- The vibrating ring of an ultrasonic motor: nine bending waves run round it near 40 kHz, and its top drives a rotor by friction.
- Datum: the seat on the base, z 0.
- Base: seat 30 across; pilot 17.96 across, 2 high; M3 screws from below on radius 12 at 60, 180 and 300 degrees, reaching z 3; dowel 2.5 at (12, 0).
- Ceramic ring 60 x 45 x 0.5, glued underneath at z 0.
- Rotor lining: 54 to 59 across, resting at z 4.5. The rotor's centre comes down to z 4.9.
- The surrounding wall is 63 across, and 61 below z 0.
- Press force 175 N on the track; torque 0.9 N m. The force tips track and rotor apart by an estimated 20 minutes of arc.
- Little vibration may reach the base.
- Dry running, 0.44 m/s at most.
- Make 1,000 a year.

Phosphor bronze loses little energy in vibration and runs dry against a lining. The part is turned from bar, grooved and slotted on the mill, and lapped on both faces, the teeth with a coned lap.

The ring matches the ceramic, 60 by 45 mm. Fifty-four slots, 1 mm wide and 2 mm deep, give six teeth to each wave. The teeth lift the contact away from the bending ring, which lengthens the sideways swing, and the slots keep them from stiffening it. Inside 51 mm they slope away, since the lining does not reach there.

A groove from each face leaves a 0.8 mm web between ring and hub, with 0.5 mm fillets; it is the soft link that keeps the waves out of the base. The hub is 3 mm thick, so the M3 screws end flush. The tooth tops rise outward by 20 minutes, or 0.024 mm, so that under load they meet the lining flat. The dowel hole is 2.7 mm, since the pilot does the centring.

The part in build123d (millimetres):

```python
"""Stator."""

import math
from build123d import *

EDGE = 0.3  # broken edges and lead-ins
DOWEL_D = 2.5
DOWEL_PLAY = 0.2
STATOR_DOWEL = (12, 0)
SEAT_D = 30
PILOT_D = 18
STATOR_THREAD, STATOR_SCREWS, STATOR_SCREW_R, STATOR_SCREW_START = 3, 3, 12, 60
STATOR_D, STATOR_H = 60, 4.5
STATOR_RING_BORE = 45
TEETH, SLOT_W, SLOT_DEPTH = 54, 1, 2
TOOTH_TOP_BORE = 51  # the teeth slope down inside this
TOOTH_SLOPE = 20 / 60  # the tops rise outward by the 20 minutes that the preload tips stator and rotor apart
TOOTH_DROP = (STATOR_D - 2 * EDGE - TOOTH_TOP_BORE) / 2 * math.tan(math.radians(TOOTH_SLOPE))
HUB_T = 3
WEB_Z, WEB_T, WEB_FILLET = 1, 0.8, 0.5  # keeps the vibration out of the hub


def polar(radius, angle):
    return radius * math.cos(math.radians(angle)), radius * math.sin(math.radians(angle))


def circle_of(radius, count, start):
    return [polar(radius, start + 360 * k / count) for k in range(count)]


STATOR_HOLES = circle_of(STATOR_SCREW_R, STATOR_SCREWS, STATOR_SCREW_START)


def section(*points):
    """A half section to revolve about Z, from (diameter, z) corners."""
    with BuildSketch(Plane.XZ) as sketch:
        with BuildLine():
            Polyline([(d / 2, z) for d, z in points], close=True)
        make_face()
    return sketch.sketch


def flat_ring(outside, bore):
    with BuildSketch() as sketch:
        Circle(outside / 2)
        Circle(bore / 2, mode=Mode.SUBTRACT)
    return sketch.sketch


with BuildPart() as stator:
    revolve(section((PILOT_D + 2 * EDGE, 0), (STATOR_D, 0), (STATOR_D, STATOR_H - EDGE), (STATOR_D - 2 * EDGE, STATOR_H),
                    (TOOTH_TOP_BORE, STATOR_H - TOOTH_DROP), (STATOR_RING_BORE, HUB_T), (PILOT_D, HUB_T), (PILOT_D, EDGE)))
    # A groove in each face leaves the thin web between hub and ring
    extrude(flat_ring(STATOR_RING_BORE, SEAT_D), WEB_Z, mode=Mode.SUBTRACT)
    extrude(Pos(Z=WEB_Z + WEB_T) * flat_ring(STATOR_RING_BORE, SEAT_D), STATOR_H, mode=Mode.SUBTRACT)
    fillet(stator.edges().filter_by(GeomType.CIRCLE).filter_by_position(Axis.Z, WEB_Z - 0.01, WEB_Z + WEB_T + 0.01), WEB_FILLET)
    # Slots between the teeth
    with BuildSketch(Plane.XY.offset(STATOR_H - SLOT_DEPTH)):
        with PolarLocations((STATOR_D + STATOR_RING_BORE) / 4, TEETH):
            Rectangle((STATOR_D - STATOR_RING_BORE) / 2 + 2 * SLOT_W, SLOT_W)
    extrude(amount=SLOT_DEPTH, mode=Mode.SUBTRACT)
    with Locations(*STATOR_HOLES):
        Hole(STATOR_THREAD / 2)
    with Locations(STATOR_DOWEL):
        Hole((DOWEL_D + DOWEL_PLAY) / 2)

result = stator.part
```
